A driverless 25 t flatbed truck has two box girders along its middle. This part is the outer side of one girder.

- The girder fits between two cross walls 4,940 mm apart and is 498 mm deep.
- Top and bottom flanges, 134 x 20 mm, butt against the part's inner face, flush with its long edges.
- Two rectangular cable tubes, 400 x 100 mm with 7.5 mm corner radii, pass through the girder and are joined to it all round. Their centres lie 370 mm either side of mid-length and 226 mm above the lower edge.
- Worst load on the girder: 250 kN m of bending and 150 kN of shear; this side takes half the shear.
- Floors, brackets and cross plates are joined to its outer face.
- Outdoors, wet.
- 60 a year.

The flanges carry most of the bending: 250 kN m over 2,680 mm² and a 478 mm lever is at most 195 MPa. This plate has to carry shear and hold the flanges apart.

I take 8 mm S355, which welds well to its neighbours. The weakest section is at a cable tube, where 396 mm of depth remains: 75 kN / (396 × 8) = 24 MPa on average. Between the flanges the plate is 458 mm deep, 57 times its thickness, which is stocky enough to need no stiffeners of its own.

The outline is a plain 4,940 x 498 mm rectangle. Both windows are 402 x 102 mm with 7.5 mm corners, which leaves a tube of exact size 1 mm a side. With only 0.2 mm a side they would be too tight: a folded tube this wide can be 1 mm oversize, and then it would be 0.6 mm too big to go in. As it is, a tube within 1 mm of its size has 0.5 to 1.5 mm a side, which the weld can bridge. Laser cutting makes outline and windows in one run, so the tubes line up with the other side of the girder without marking out.

CAD program (CadQuery, mm):

```python
"""Outer girder web. x runs from mid-length; y is the height above the ground that the truck stands on, so the lower edge lies at y = 264."""

import cadquery as cq

LENGTH = 6000
DECK = 820
BOTTOM = 260
DECK_T = 8
FLOOR_T = 4
BASE = BOTTOM + FLOOR_T
UNDER_DECK = DECK - DECK_T
RAIL_H = 50
GRID = UNDER_DECK - RAIL_H
WEB_T = 8
BOGIE_Y = 1075
WELL = 545
WELL_FRONT = BOGIE_Y - WELL
GIRDER_L = LENGTH - 2 * WELL_FRONT
PORT_OFF = 370
PORT_W = 400
PORT_H = 100
TRUNK_Z = 490


def windows(w, h, r, points):
    return (
        cq.Workplane("XY")
        .pushPoints(points)
        .rect(w, h)
        .extrude(WEB_T, both=True)
        .edges("|Z")
        .fillet(r)
    )


FRAME_H, FRAME_Z = GRID - BASE, (GRID + BASE) / 2
PORTS = [(-PORT_OFF, TRUNK_Z), (PORT_OFF, TRUNK_Z)]

web = (
    cq.Workplane("XY")
    .center(0, FRAME_Z)
    .rect(GIRDER_L, FRAME_H)
    .extrude(WEB_T / 2, both=True)
    .cut(windows(PORT_W + 2, PORT_H + 2, 7.5, PORTS))  # a folded tube can be 1 oversize
)

result = web
```
